Four of these clamp a pump's plates and cylinders together, and air pressure tries to part the stack. Datum: the outer face of the first plate, z along the rod; mm.

- The second plate's outer face is at z 241. Both plates have 9 holes, and a sleeve of 9 bore lies between them.
- On each outer face sits a stack of disc springs, bore 8.2, 6.5 high when tightened and about 1 higher before.
- An M8 nut, 6.8 high, follows at each end.
- A plastic cap then screws over each end. Its M8 thread runs from 16 to 34 off the plate, and its closed end begins at 34.
- Tension: 2.5 kN, rising to 3 kN when the pump is hot.
- Acid fumes, hydrofluoric among them, may get past the caps.
- Needed: 2400 a year.

Springs, nuts and caps all call for M8. At 3 kN its 36.6 mm² stress area sees 82 MPa, which stainless 304 carries well, and it needs no coating that the nuts would scrape off. Hydrofluoric fumes do attack it, though, so the caps must stay on in service, and a rod found pitted when the pump is opened must be replaced.

The rod is 305 mm long, so 32 mm stands out at each end. That holds the springs and the nut, which end at 13.3 mm, and then gives the cap 16 mm of thread, with 2 mm left to its closed end.

Each end is threaded for 32 mm, down to the plate's face, so the nut can start on loose springs and follow them down. The middle stays plain.

The bar is bought at 8 mm and isn't turned down. The lathe only faces the ends, chamfers them by 1 mm and cuts the threads.

CAD program (build123d, mm):

```python
"""Tie rod; z = 0 is its end, 32 mm outside the first plate's outer face."""

from collections import namedtuple
from build123d import *

Thread = namedtuple("Thread", "d pitch drill flank", defaults=[60])
M8 = Thread(8, 1.25, 6.8)
CHAMFER = 1
BASE_T = 12
TOP_T = 20
REGISTER_H = 3
TIE_PROUD = 32
CAP_H = 36
HEAD_T = 44
CYL_L = 126
STROKE, OVERRUN = 18, 2  # of the pump's piston; its further travel at each end
REACH = STROKE / 2 + OVERRUN
PISTON_H = 12
BUSH_FLANGE_T = 2
RETURN_L = BUSH_FLANGE_T + 2 * REACH + PISTON_H + REGISTER_H
Z_BASE = CAP_H
Z_HEAD = Z_BASE + BASE_T
Z_CYL = Z_HEAD + HEAD_T
Z_RETURN = Z_CYL + CYL_L
Z_TOP = Z_RETURN + RETURN_L
Z_RAIL = Z_TOP + TOP_T
TIE_L = Z_RAIL - Z_BASE + 2 * TIE_PROUD
ON = (Align.CENTER, Align.CENTER, Align.MIN)

with BuildPart() as p:
    Cylinder(M8.d / 2, TIE_L, align=ON)
    chamfer(p.edges().filter_by(GeomType.CIRCLE), CHAMFER)

result = p.part
```
